- Carries a motor encoder's glass disc and ring magnet on the shaft's tail, and returns them to the same place after removal.
- Datum: shoulder at the foot of the tail, z rearward.
- Tail: 1:10 cone, 10.05 mm across at the shoulder, 6.5 mm long, with an M4 thread in its end. A 2 mm pin stands 2 mm out of the shoulder, 7.5 mm off the axis.
- Glass disc: 50 mm across, bore 16.1 mm, 1.1 mm thick; its seat lies at 3.5 mm, within 0.2 mm, when tightened. The magnet, 1.5 mm thick with the same bore, sits on it.
- A circuit board with an 18 mm opening surrounds the part from 7.2 mm on.
- The part must come off for service, though the cone locks itself.
- 3,000 rpm, about 90 °C.
- 12,000 a year.

Disc and magnet weigh a few grams, so strength hardly matters; running true does. The hub is turned from 6061 bar.

Its bore matches the cone and starts 0.5 mm clear of the shoulder. The M4 screw draws it up by about 0.3 mm, a 0.03 mm squeeze on the diameter, so the cone centres it without play and the shoulder never stops it. The bore is 6.5 mm deep, so the tail's tip does not bottom, and 3.5 mm of metal remains under the screw head. A 2.05 mm hole, 2 mm deep, finds the pin and fixes the angle.

A 30 mm flange, 3.3 mm thick, puts the disc's seat at 3.5 mm when tight. The 16 mm boss takes both bores and passes the board's opening with 1 mm all round.

The cone will not let go by itself. A groove, 14 mm across and 1 mm wide, lies behind the magnet at 7.5 mm from the mouth, where a split puller can grip.

The part in CadQuery (millimetres):

```python
"""Encoder hub. Its mouth lies on z = 0, 0.5 mm behind the shaft's shoulder when loose and about 0.2 mm when tight; z runs rearward."""

import cadquery as cq

LEAD_IN = 0.5
CLEAR = {2.5: 2.9, 3: 3.4, 4: 4.5, 5: 5.5, 6: 6.6, 10: 11}
CODE_HUB_D = 30
CODE_HUB_T = 3.3
CODE_HUB_BOSS = 16
CODE_HUB_L = 10
CODE_HUB_DEPTH = 6.5
PULLER_GROOVE_D, PULLER_GROOVE_AT, PULLER_GROOVE_W = 14, 7.5, 1  # in the hub's boss: a split puller grips here and bears on the slackened screw
CODE_SCREW = 4
CODE_PIN = 2
CODE_PIN_R = 7.5
TAIL_D = 10
TAIL_TAPER = 0.1


def cone_r(z):
    """The radius of the encoder's cone, z behind the hub's mouth."""
    return (TAIL_D - TAIL_TAPER * z) / 2


CODE_HUB_OUTSIDE = [(CODE_HUB_BOSS / 2 - LEAD_IN, CODE_HUB_L), (CODE_HUB_BOSS / 2, CODE_HUB_L - LEAD_IN), (CODE_HUB_BOSS / 2, CODE_HUB_T), (CODE_HUB_D / 2, CODE_HUB_T), (CODE_HUB_D / 2, 0)]
CODE_HUB_BORE = [(cone_r(0) + 0.3, 0), (cone_r(0.3), 0.3), (cone_r(CODE_HUB_DEPTH), CODE_HUB_DEPTH), (CLEAR[CODE_SCREW] / 2, CODE_HUB_DEPTH)]
CODE_PIN_WAY, CODE_PIN_WAY_L = CODE_PIN + 0.05, 2

groove = (
    cq.Workplane("XY", origin=(0, 0, PULLER_GROOVE_AT))
    .circle(CODE_HUB_D / 2)
    .circle(PULLER_GROOVE_D / 2)
    .extrude(PULLER_GROOVE_W)
)
pin_way = cq.Workplane("XY").center(0, CODE_PIN_R).circle(CODE_PIN_WAY / 2).extrude(CODE_PIN_WAY_L)

hub = (
    cq.Workplane("XZ")
    .polyline([*CODE_HUB_OUTSIDE, *CODE_HUB_BORE, (CLEAR[CODE_SCREW] / 2, CODE_HUB_L)])
    .close()
    .revolve(360, (0, 0), (0, 1))
    .cut(groove)
    .cut(pin_way)
)

result = hub
```
